We need the anticlockwise propeller (seen from above) for a guarded quadcopter, 200,000 a year. Heights are from the hub's underside.

- Shaft: a hexagon 3.2 mm across flats, with its top at 4.5 mm, tapped for an M1.6 × 4 screw with a 3.2 mm head.
- Spinner: a cap with a 9.16 mm bore, 2.5 mm deep, centres on the hub's top. Two opposite hooks, 1.8 mm wide with outer faces at 4.15 mm radius, reach down into the hub. Their 0.35 mm barbs catch 4.9 mm below the cap's rim.
- Surroundings: guard struts at 64 mm radius, and a motor housing 3.7 mm below the hub. The shaft's fixed post, 5.6 mm across, ends 0.5 mm below the hub, and the 4 mm bush in it 0.3 mm below.

Each propeller lifts 0.29 N at 5,500 rpm on 2.9 mN m, and 0.42 N at 6,600 rpm on 4.2 mN m. It will hit furniture. Owners replace it, and must be able to tell it from the clockwise one.

Blades that hit furniture should bend and spring back, so the propeller is moulded in polypropylene. Two blades reach 59 mm radius and leave 5 mm to the struts. The chord is widest, about 19 mm, near mid-span. Pitch falls from 25° at the root to 12° at the tip, because the tip moves faster through the air. Measured parallel to the shaft, blades are 1 mm thick in the middle and 0.7 mm at the edges. Square to the blade, the middle is 0.91 mm thick at the root and 0.98 mm at the tip.

The hub is 10.4 mm across and 5.5 mm high, cored from below to keep its walls thin. A hexagonal socket takes the torque. The 1 mm web above it is clamped by the screw.

A 9 mm ring on top centres the spinner. Two windows at right angles to the blades let its hooks through to ledges 4.9 mm down. Two pips on the hub's top, in view until the spinner goes on, mark the anticlockwise hand.

The part in FreeCAD (millimetres):

```python
"""Propeller B."""

import math
import FreeCAD as App
import Part
from FreeCAD import Vector

WALL = 0.9
RIB = 0.9
DRAFT = 0.6
PIP_D = 1
PIP = 0.4
PIP_PITCH = 2.5
SHOULDER_Z = 83.7
HEX_AF, HEX_LONG = 3.2, 4.8
PROP_SCREW_D = 1.6
HUB_Z, HUB_D, HUB = 84, 10.4, 5.5
BLADE_Z, BLADE_EDGE, BLADE_THICK, CAMBER = 2.4, 0.7, 1, 0.045
BLADE = [(4, 2.6, -2.2, 25), (8, 3.9, -2.8, 25), (13, 7.2, -4.8, 25), (19, 9.4, -7.4, 22), (27, 9.4, -8.8, 19), (38, 7.6, -8.4, 16), (50, 5, -7, 13), (56, 3.4, -6, 12), (58.8, 1.6, -4.4, 12)]
HUB_SPIGOT_D, HUB_SPIGOT, HUB_BOSS_D = 9, 2.2, 5.6
HOOK_R = 4.15
HOOK_THICK = 0.95
HOOK_WIDE = 1.8
HOOK_LONG = 4.9
HOOK_BARB = 0.35
HOOK_RAMP = 0.2

ORIGIN, AXIS = Vector(0, 0, 0), Vector(0, 0, 1)


def pin(d, root, tip, at=(0, 0), draft=DRAFT):
    """A round boss or core pin, d across at its tip and thicker toward its root."""
    grow = abs(tip - root) * math.tan(math.radians(draft))
    return Part.makeCone(d / 2 + grow, d / 2, abs(tip - root), Vector(*at, root), Vector(0, 0, tip - root))


def bore(d, z0, z1, at=(0, 0)):
    return Part.makeCylinder(d / 2, z1 - z0, Vector(*at, z0))


def lead_in(d, z, way, at=(0, 0), size=0.3):
    """The chamfer at the mouth z of a hole that runs up (1) or down (-1)."""
    return Part.makeCone(d / 2 + size, d / 2, size, Vector(*at, z), Vector(0, 0, way))


def rib(x0, x1, y0, y1, root, tip, draft=DRAFT):
    """A rib or pocket with these sizes at its tip, thicker toward its root, which is the low end."""
    grow = (tip - root) * math.tan(math.radians(draft))
    wedge = Part.makeWedge(x0 - grow, root, -y1 - grow, -y1, x0, x1 + grow, tip, -y0 + grow, -y0, x1)
    return wedge.rotated(ORIGIN, Vector(1, 0, 0), 90)  # its height runs along y until it is turned upright


def revolved(*points):
    """A solid of revolution about Z from the (radius, z) corners of its profile."""
    corners = [Vector(r, 0, z) for r, z in points]
    return Part.Face(Part.makePolygon(corners + corners[:1])).revolve(ORIGIN, AXIS, 360)


def hexagon(flat, z):
    """A hexagon at height z, with flat from its centre to each side and a corner on +x."""
    r = flat / math.cos(math.radians(30))
    return Part.makePolygon([Vector(r * math.cos(math.radians(60 * (i % 6))), r * math.sin(math.radians(60 * (i % 6))), z) for i in range(7)])


def pips(hand, pitch):
    """One place for a clockwise rotor, two for the other."""
    return [pitch / 2] if hand > 0 else [-pitch / 2, pitch / 2]


def blade_point(row, hand, share, lift=0):
    """A control point of a blade's section: share 0 at the leading edge, 0.5 the camber's, 1 at the trailing edge."""
    r, lead, trail, pitch = row
    y = lead + (trail - lead) * share
    return Vector(r, -hand * y, BLADE_Z + y * math.tan(math.radians(pitch)) + lift + (2 * CAMBER * (lead - trail) if share == 0.5 else 0))


def bezier(points):
    curve = Part.BezierCurve()
    curve.setPoles(points)
    return curve.toShape()


def hook_window():
    """The way for one of the spinner's hooks through the hub, with the ledge that its barb catches under."""
    ledge, inner = HUB - HOOK_LONG, HOOK_R - HOOK_THICK - HOOK_BARB - 0.2
    window = revolved((inner, 0), (HOOK_R + HOOK_BARB + 0.1, 0), (HOOK_R + HOOK_BARB + 0.1, ledge - HOOK_RAMP), (HOOK_R + 0.13, ledge), (HOOK_R + 0.1, HUB - 0.5),
                      (HOOK_R + 0.3, HUB), (HUB_D / 2, HUB), (HUB_D / 2, HUB + HUB_SPIGOT), (inner, HUB + HUB_SPIGOT))
    return window.common(rib(1, HUB_D, -HOOK_WIDE / 2 - 0.25, HOOK_WIDE / 2 + 0.25, 0, HUB + HUB_SPIGOT))


hand = -1

sections = []
for row in BLADE:
    top, under = ([blade_point(row, hand, share, way * (BLADE_THICK - BLADE_EDGE / 2 if share == 0.5 else BLADE_EDGE / 2)) for share in (0, 0.5, 1)] for way in (1, -1))
    sections.append(Part.Wire([bezier(top), Part.makeLine(top[2], under[2]), bezier(under[::-1]), Part.makeLine(under[0], top[0])]))
blade = Part.makeLoft(sections, True, False, False, 8)

socket = SHOULDER_Z + HEX_LONG - HUB_Z
prop = revolved((0, 0), (HUB_D / 2 - 0.05, 0), (HUB_D / 2, BLADE_Z), (HUB_D / 2 - 0.05, HUB), (0, HUB))
for angle in (0, 180):
    prop = prop.fuse(blade.rotated(ORIGIN, AXIS, angle))
spigot = revolved((HUB_SPIGOT_D / 2 - RIB - 0.1, HUB), (HUB_SPIGOT_D / 2, HUB), (HUB_SPIGOT_D / 2, HUB + HUB_SPIGOT - 0.3),
                  (HUB_SPIGOT_D / 2 - 0.2, HUB + HUB_SPIGOT), (HUB_SPIGOT_D / 2 - RIB, HUB + HUB_SPIGOT))
prop = prop.fuse(spigot).removeSplitter()

prop = prop.cut(pin(HUB_D - 2 * WALL - 0.1, 0, socket).cut(pin(HUB_BOSS_D, socket, 0)))
flat = HEX_AF / 2 + 0.07
prop = prop.cut(Part.makeLoft([hexagon(flat, 0), hexagon(flat - socket * math.tan(math.radians(DRAFT)), socket)], True, True))
window = hook_window()
for angle in (90, 270):
    prop = prop.cut(window.rotated(ORIGIN, AXIS, angle))
prop = prop.cut(lead_in(HEX_AF + 0.2, 0, 1, size=0.4)).cut(bore(PROP_SCREW_D + 0.2, 0, HUB))
prop = prop.multiFuse([pin(PIP_D, HUB, HUB + PIP, (x, 0), 5) for x in pips(hand, 2 * PIP_PITCH)])

result = prop.removeSplitter()
Part.show(result)
```
